In the left-hand end of a toy accordion, this crank turns the downward push of a button rod into the opening of an air valve. Its pivot is the datum: a 2 mm rod, between guides 1.5 mm apart. The push rod's 2 mm wire eye hooks in 17 mm to the front and 1.8 mm up, and should move straight down by 3.6 mm. The valve's pad is centred 33 mm up. Its back lies 4.35 mm behind the pivot, and its catch needs a 2.4 mm hole 5.3 mm further forward. The pad must be free to bed itself on its seat. A bracket's flat base, 5 mm behind the pivot, can stop the crank. A spring of 0.8 mm wire hooks over the front edge, 4 mm ahead. A thump brings 50 N. Three per instrument make 300,000 a year.

All the motion lies in one plane, so a flat blank of 1.2 mm steel DC01 is enough. At 300,000 a year it is stamped in one blow, then tumbled and nickel plated. Corners are rounded by 0.8 mm.

The eye starts 1.8 mm above the pivot and ends as far below it after 12°. Its arc is therefore centred, and the rod drifts sideways by only about 0.1 mm. The pad then lifts 33 x sin 12° = 6.9 mm.

A heel below the pivot is cut at 12°, so that it meets the bracket's base flat and ends the stroke. At 50 N the front arm, 8.4 mm deep beside the pivot, sees about 50 x 13 / 14.1 = 46 MPa.

The edge behind the pad is crowned by 0.4 mm, which lets the pad rock until it lies on its seat. The pivot hole is 2.2 mm, for play.

The part in CadQuery (millimetres):

```python
"""Bass lever."""

import math

import cadquery as cq

WALL = 2
BASS_TURN = 12
PIVOT_OFF = 7
ROD_HOLE = 2.2
LEVER_T, LEVER_R, LEVER_FRONT, CROWN = 1.2, 0.8, -4, 0.4
PORT_UP = 33
PALLET_T = 1.8
FACING_T = 1
FACING_SQUEEZE = 0.15
FOOT_L = 14
CATCH_HOLE = 2.4
CATCH_UP = 5.3
CRANK = 17
CRANK_RISE = 1.8
PUSH_HOLE = 2.4
BASE_Y = PIVOT_OFF - WALL
PALLET_Y = PIVOT_OFF - FACING_T + FACING_SQUEEZE


def lever(arm, holes=()):
    """Flat bell crank: the pallet arm, crowned so that the pallet can bed on its seat, and the given arm from its front edge round to its back."""
    foot, high = PALLET_Y - PALLET_T, PORT_UP + FOOT_L / 2
    outline = [(foot - CROWN, 3), (foot, PORT_UP), (foot - CROWN, high), (0, high), (LEVER_FRONT, high + LEVER_FRONT), *arm]
    blank = cq.Sketch().polygon([*outline, outline[0]]).vertices().fillet(LEVER_R).reset()
    for place, diameter in [((0, 0), ROD_HOLE), ((foot - CATCH_UP, PORT_UP), CATCH_HOLE), *holes]:
        blank = blank.push([place]).circle(diameter / 2, mode="s").reset()
    return cq.Workplane("XY").placeSketch(blank).extrude(LEVER_T)


turn = math.radians(BASS_TURN)
heel = [
    (BASE_Y * math.cos(turn) + z * math.sin(turn), z * math.cos(turn) - BASE_Y * math.sin(turn))
    for z in (-7.5, -3)
]  # meets the bracket at the end of the stroke
half = PUSH_HOLE / 2 + WALL
eye = [(-CRANK - half, CRANK_RISE + half), (-CRANK - half, CRANK_RISE - half)]

result = lever([(LEVER_FRONT, CRANK_RISE + half), *eye, (-3, -3.5), (-1, -7.5), *heel], [((-CRANK, CRANK_RISE), PUSH_HOLE)])
```
